Please design the front leg of a folding easel. One pattern must serve left and right, 60,000 a year. All heights are below the head pivot.

- Head pivot: 5 mm rivet, front to back, in a 26 mm gap between steel faces. A bracket's side stands 17 mm inward of the pivot, and the leg swings 17° outward, its top tipping towards the bracket.
- Spreader pivot: 5 mm rivet at 700 mm. A flat link lies on the front face.
- Board hook: an M6 screw passes front to back at 465, 625, 785 or 945 mm and is moved by hand. The hook's saddle takes a 25 mm square leg. Behind the leg, a wing nut presses on a steel plate washer, 25 mm square and 3 mm thick.
- Foot: a soft cap for a 25 mm square end, which finishes at 1,505 mm.

The worst load is a 60 N inward push at the foot, held at the spreader. Keep the leg under 1 kg. It is used indoors and handled daily.

The hook and the foot ask for a 25 mm square outside, and flat faces also suit the link. That leaves the wall to choose. Welded S235 tube with a 0.8 mm wall weighs 0.9 kg at 1,515 mm; a 1.2 mm wall would weigh 1.3 kg. The thin wall relies on the plate washer, which leads the wing nut's squeeze into the side walls; a small round washer could dent the back face.

The push bends the leg with 60 × 805 = 48 Nm at the spreader. With a section modulus of about 580 mm³ that is 83 MPa, well below yield. The holes run front to back and so lie on the neutral axis of this sideways bending.

The tube is sawn square, drilled through both walls and powder coated. Rivet holes are 5.3 mm, to stay free after coating, and screw holes are 7 mm, for easy refitting by hand. All holes lie on the centre line, so left and right are the same piece.

The top ends 10 mm above the pivot. At full swing its inner corner stays 2 mm off the bracket.

CAD program (OpenSCAD, mm):

```openscad
// Front leg.

$fn = 96;

TUBE = 25;
TUBE_R = 2;
TUBE_WALL = 0.8;
LEG_L = 1515;
LEG_TOP = 10;  // above the rivet
SPREADER_AT = 700;  // down the leg from its rivet
HOOK_FIRST = 465;
HOOK_PITCH = 160;
HOOK_LEVELS = 4;
HOOK_HOLE = 7;
PIVOT_HOLE = 5.3;
FRONT_HOLES = [
    [0, PIVOT_HOLE],
    [SPREADER_AT, PIVOT_HOLE],
    for (level = [0 : HOOK_LEVELS - 1]) [HOOK_FIRST + level * HOOK_PITCH, HOOK_HOLE]
];

module rounded_square(size, r) {
    offset(r = r)
        square(size - 2 * r, center = true);
}

module leg(top, length, holes) {
    difference() {
        translate([0, 0, top - length])
            linear_extrude(height = length)
                difference() {
                    rounded_square(TUBE, TUBE_R);
                    rounded_square(TUBE - 2 * TUBE_WALL, TUBE_R - TUBE_WALL);
                }

        for (hole = holes)
            translate([0, 0, -hole[0]])
                rotate([90, 0, 0])
                    cylinder(h = 2 * TUBE, d = hole[1], center = true);
    }
}

leg(LEG_TOP, LEG_L, FRONT_HOLES);
```
